A robot's upper arm is an open metal trough, and this piece closes it. Datum: the shoulder axis at the trough's rim, x toward the elbow.

The rim's outline is a taut line round two circles: 88 mm radius at x = 0, 61 mm at x = 265. Ten M4 threads stand in the rim at (−64, ±48), (18, ±78), (122, ±67), (220, ±57) and (297, ±42) mm. A cable bundle rises up to 10 mm above the rim along the centre line.

The load hangs beside the trough, not in line with it, and twists it with about 16 N m. The cover should help against that. Outside it must be smooth, with sunk screws, and keep out a 1 mm wire. 100 a year.

An open trough is soft in twist; closed by a stiff lid it becomes a box. That decides for metal and for all ten screws, which carry the shear from rim to cover. At this volume I cast it in sand, in A356, with walls of about 4 mm.

The cover follows the rim, 414 mm long and 176 mm at its widest, and rises 24 mm in a shallow crown. Inside it is 20 mm high in the middle, so the cables have about 10 mm to spare.

Each screw has a cast boss, a well of 8 mm for the head and a 4 mm seat. The rim is milled flat so that it closes on the trough without a gap. Its edge and the mouths of the wells get a 0.4 mm chamfer.

CAD program (build123d, mm):

```python
"""Upper arm cover. The shoulder axis is y, and the cover rises along it; the trough's rim, the brief's datum, is at y = 142."""

import math
from collections import namedtuple
from functools import cache
from build123d import *

X, Y, Z = Vector(1, 0, 0), Vector(0, 1, 0), Vector(0, 0, 1)
PITCH = {3: 0.5, 4: 0.7, 5: 0.8, 6: 1, 8: 1.25, 10: 1.5, 12: 1.5, 16: 1.5, 20: 1.5, 25: 1.5}
CLEAR = {3: 3.4, 4: 4.5, 5: 5.5, 6: 6.6, 8: 9, 10: 11}
LEAD_IN = 0.5
EDGE_BREAK = 0.4  # on the cut edges of pieces that are too large to tumble
UPPER_L = 265
BARREL_R = 88
UPPER_LINE = ((0, 0, BARREL_R, 1), (UPPER_L, 0, 61, 0.85))
UPPER_RIM = 142
UPPER_CROWN = 166
UPPER_COVER_WALL = 4
Cut = namedtuple("Cut", "kind d depth way at")  # kind: drill, tap, ream, seat (bored to fit) or spot (flat floor); at: the mouths


def pairs(points, y):
    """Each (x, z) and its mirror image below the link's centre line."""
    return [(x, y, side * z) for x, z in points for side in (1, -1)]


def polar(x, y, z, radius, angle):
    """A point about an axis along y; the angle runs from x toward z."""
    return Vector(x + radius * math.cos(math.radians(angle)), y, z + radius * math.sin(math.radians(angle)))


def facing(at, way):
    """The place of a round piece at a point, with its z along a way."""
    first = Y if abs(way.X) > 0.5 else X
    return Plane(Vector(at), x_dir=first - way * first.dot(way), z_dir=way).location


UPPER_SCREWS = ((-64, 48), (18, 78), (122, 67), (220, 57), (297, 42))
UPPER_COVER_CUTS = {
    "screw wells": Cut("spot", 8, 14, -Y, pairs(UPPER_SCREWS, UPPER_RIM + 18)),
    "screws": Cut("drill", CLEAR[4], 5, Y, pairs(UPPER_SCREWS, UPPER_RIM)),
}


def turned(profile, at=(0, 0, 0), way=Z):
    """The closed profile of (radius, height) points, revolved; a third number rounds that corner."""
    with BuildPart() as part:
        with BuildSketch(Plane.XZ) as section:
            Polygon(*[corner[:2] for corner in profile], align=None)
            for corner in profile:
                if len(corner) > 2:
                    fillet(section.vertices().sort_by_distance(corner[:2])[0], corner[2])
        revolve(axis=Axis.Z)
    return facing(at, way) * part.part


def rod(d, length, at=(0, 0, 0), way=Z, draft=0):
    return turned([(0, 0), (d / 2, 0), (d / 2 - length * math.tan(math.radians(draft)), length), (0, length)], at, way)


def pilot_hole(cut):
    """Diameter and depth of the drilled hole under a thread or a reamed hole."""
    if cut.kind == "tap":
        return round(cut.d - PITCH[cut.d], 1), cut.depth + 2 * PITCH[cut.d]
    return round(cut.d - 0.2, 1), cut.depth + 1


def machine(cuts):
    """Takes holes and seats out of the piece being built."""
    for cut in cuts:
        r, floor = cut.d / 2, [(0, cut.depth)]
        if cut.kind in ("tap", "ream"):
            d, depth = pilot_hole(cut)
            floor = [(d / 2, cut.depth), (d / 2, depth), (0, depth + d / 2 * math.tan(math.radians(20)))]
        mouth = [(r + LEAD_IN, 0), (r, LEAD_IN)] if cut.kind == "seat" else [(r, 0)]
        hole = turned([(0, 0), *mouth, (r, cut.depth), *floor])
        add([facing(at, cut.way) * hole for at in cut.at], mode=Mode.SUBTRACT)


def outline(circles, y, inset=0):
    """The taut line round the circles, at y, drawn in by the inset."""
    discs = [(x, z, r - inset * share) for x, z, r, share in circles]
    spans = list(zip(discs, discs[1:] + discs[:1]))
    turns = [math.degrees(math.atan2(b[1] - a[1], b[0] - a[0]) - math.acos((a[2] - b[2]) / math.dist(a[:2], b[:2]))) for a, b in spans]
    edges = []
    for (a, b), come, go in zip(spans, turns[-1:] + turns, turns):
        arc = [polar(a[0], y, a[1], a[2], turn) for turn in (come, come + (go - come) % 360 / 2, go)]
        edges += [Edge.make_three_point_arc(*arc), Edge.make_line(arc[2], polar(b[0], y, b[1], b[2], go))]
    return Wire(edges)


def crown(y0, inset0, y1, inset1, lean0=3, lean1=80):
    """Rows (y, inset) along a rounded edge that leans from lean0 to lean1 degrees off y."""
    leans = [math.radians(lean0 + (lean1 - lean0) * k / 4) for k in range(5)]
    part = lambda f, a: (f(a) - f(leans[0])) / (f(leans[-1]) - f(leans[0]))
    return [(y0 + (y1 - y0) * part(math.sin, a), inset0 + (inset1 - inset0) * part(math.cos, a)) for a in leans]


def skin(circles, *runs, wall=0):
    """A body lofted across the arm through runs of rows (y, inset); with a wall, the room inside it."""
    circles = [(x, z, r - wall, share) for x, z, r, share in circles]
    with BuildPart() as part:
        for run in runs:
            loft([Face(outline(circles, y, inset)) for y, inset in run])
    return part.part


def toward_wall(at, circles, step):
    """A point moved outward from the centre line of a link."""
    x, _, z = at
    return Vector(at) + Vector(x - min(max(x, circles[0][0]), circles[1][0]), 0, z).normalized() * step


def upper_cover_body(wall, low, edge=0):
    knee, flare = UPPER_CROWN - 6 - wall * 0.9, (low - UPPER_RIM - 2) / 25
    skirt = [*([(low, flare + edge)] if edge else []), (low + edge, flare), (UPPER_RIM + 2, 0)]
    return skin(UPPER_LINE, *zip(skirt, skirt[1:]), crown(UPPER_RIM + 2, 0, knee, 18 - wall / 2, 22, 62), crown(knee, 18 - wall / 2, UPPER_CROWN - wall, 56, 68, 88), wall=wall * 1.1)


@cache
def upper_cover_casting(stock=0):
    with BuildPart() as part:
        add(upper_cover_body(0, UPPER_RIM - stock, 0 if stock else EDGE_BREAK))
        add(upper_cover_body(UPPER_COVER_WALL, UPPER_RIM - 5), mode=Mode.SUBTRACT)
        inside = upper_cover_body(1, UPPER_RIM - 5)
        for at in pairs(UPPER_SCREWS, UPPER_RIM - stock):
            add(rod(18, 24, toward_wall(at, UPPER_LINE, 3), Y, -3) & inside)
    return part.part


with BuildPart() as part:
    add(upper_cover_casting())
    machine(UPPER_COVER_CUTS.values())
    wells = [face for face in part.faces().filter_by(GeomType.CYLINDER) if math.isclose(2 * face.radius, UPPER_COVER_CUTS["screw wells"].d)]
    chamfer([well.edges().filter_by(GeomType.BSPLINE)[0] for well in wells], EDGE_BREAK)

result = part.part
```
